- Carries two swinging weights and guides a sliding sleeve on a motor shaft that turns at up to 1,200 rpm.
- Datum: a shoulder on the shaft. Behind it the shaft is 20 mm thick for 30.5 mm, up to a steel ring 24 mm across.
- The weights hang on two 3 mm cross pins, 11.75 mm behind the shoulder and 18 mm each side of the axis. Their cheeks are 31 mm apart inside.
- At rest the weights' flat backs, 28 mm from the axis, need a stop ahead of the pins.
- The sleeve's bore narrows from 25.3 to 25.05 mm toward the rear over 14.5 mm. Its front end moves from 10.75 to 4.75 mm behind the shoulder and must stop there.
- Each weight pulls outward with about 14 N.
- Around 100 °C inside the motor.
- 20,000 a year.

One moulding can be hub, guide, hinge and both stops, so I make it in PA6-GF30, which stays stiff near 100 °C.

The core is a tube, 25 mm across at the front and drafted by half a degree. The draft matches the sleeve's bore, so the play stays small at both ends of travel. The 19.9 mm bore is a press fit on the 20 mm shaft. That stretches the tube by 0.5%, which filled nylon can take. It relaxes in the heat, so the grip that remains should be tested. The tube is 30.35 mm long and sits between shoulder and ring, so the press fit needn't hold it endways.

A plate 2.5 mm thick crosses the tube. Its rear face, 4.75 mm behind the shoulder, stops the sleeve. Its ends, 56 mm apart, stop the weights at rest.

Four lugs, 3 × 8 mm, stand on the plate with 3.1 mm holes for the pins. They are 30.4 mm across outside, so they also keep the weights centred. Slides core the pin holes, and the bore is reamed.

The model, in CadQuery:

```python
"""Actuator body. With stock, the moulding before its bore is reamed.

Z = 0 lies in the plane of the pins, 11.75 mm behind the shaft's shoulder, and Z points to the rear.
A name in _Z is a distance behind the motor's mounting face.
"""

from math import radians, tan
import cadquery as cq

REAR_BEARING_Z = 197
NECK_R = 10
NECK_Z = 165
SUPPORT_T = 1.5
NECK_END = REAR_BEARING_Z - SUPPORT_T
SWITCH_Z = 194.5
LEAF_T = 0.55
FORK_RISE = 2.2
BUTTON_H = 1.5
PIVOT_Y, PIN_D, PIN_L, TUBE_R, TRAVEL = 18, 3, 38, 12.5, 6
GUIDE_DRAFT = tan(radians(0.5))
GRIP_R = NECK_R - 0.05
PIN_SEAT = PIN_D + 0.1
NOSE_AFT = 8.5
NOSE_R = 2.5
CHEEK_X = 15.5
WEB_Y = 28
FLANGE_T = 2.5
SLEEVE_FRONT = -1
NOTCH = (NOSE_AFT - NOSE_R - 0.3, NOSE_AFT + NOSE_R)
PLATE_AFT, PLATE_T = SLEEVE_FRONT - TRAVEL, 2.5
ACTUATOR_Z = SWITCH_Z - FORK_RISE - LEAF_T - BUTTON_H - FLANGE_T - NOTCH[1]


def turned(*corners):
    """Revolves corners (radius, z) about Z."""
    return cq.Workplane("XZ").polyline(corners).close().revolve(360, (0, 0, 0), (0, 1, 0))


TUBE_END = NECK_END - ACTUATOR_Z - 0.15


def guide(z):
    """The radius of the drafted tube that the sleeve slides on."""
    return TUBE_R - (z - PLATE_AFT) * GUIDE_DRAFT


stock = 0

front, plate, end = NECK_Z - ACTUATOR_Z, PLATE_AFT - PLATE_T, TUBE_END
body = (
    cq.Workplane("XY", origin=(0, 0, plate))  # the flyweights rest on its ends, and the sleeve stops on its face
    .box(2 * CHEEK_X - 0.6, 2 * WEB_Y, PLATE_T, centered=(True, True, False))
    .edges("|Z")
    .chamfer(2)
)
body = body.union(
    turned((0, front), (TUBE_R - 0.1, front), (TUBE_R, plate), (TUBE_R, PLATE_AFT), (guide(end), end), (0, end))
)
lugs = (
    cq.Workplane("XY", origin=(0, 0, PLATE_AFT))
    .rarray(2 * CHEEK_X - 3.6, 2 * PIVOT_Y, 2, 2)
    .rect(3, 8)
    .extrude(4 - PLATE_AFT, taper=1)
)
body = body.union(lugs)
body = (
    body.edges("%CIRCLE")
    .filter(lambda e: plate - 0.1 < e.Center().z < PLATE_AFT + 0.1)
    .fillet(0.25)
)
body = body.cut(turned((0, front), (GRIP_R - stock, front), (GRIP_R - 3 * stock, end), (0, end)))
pins = (
    cq.Workplane("YZ")
    .pushPoints([(-PIVOT_Y, 0), (PIVOT_Y, 0)])
    .circle(PIN_SEAT / 2)
    .extrude(PIN_L / 2, both=True)
)
body = body.cut(pins)

result = body
```
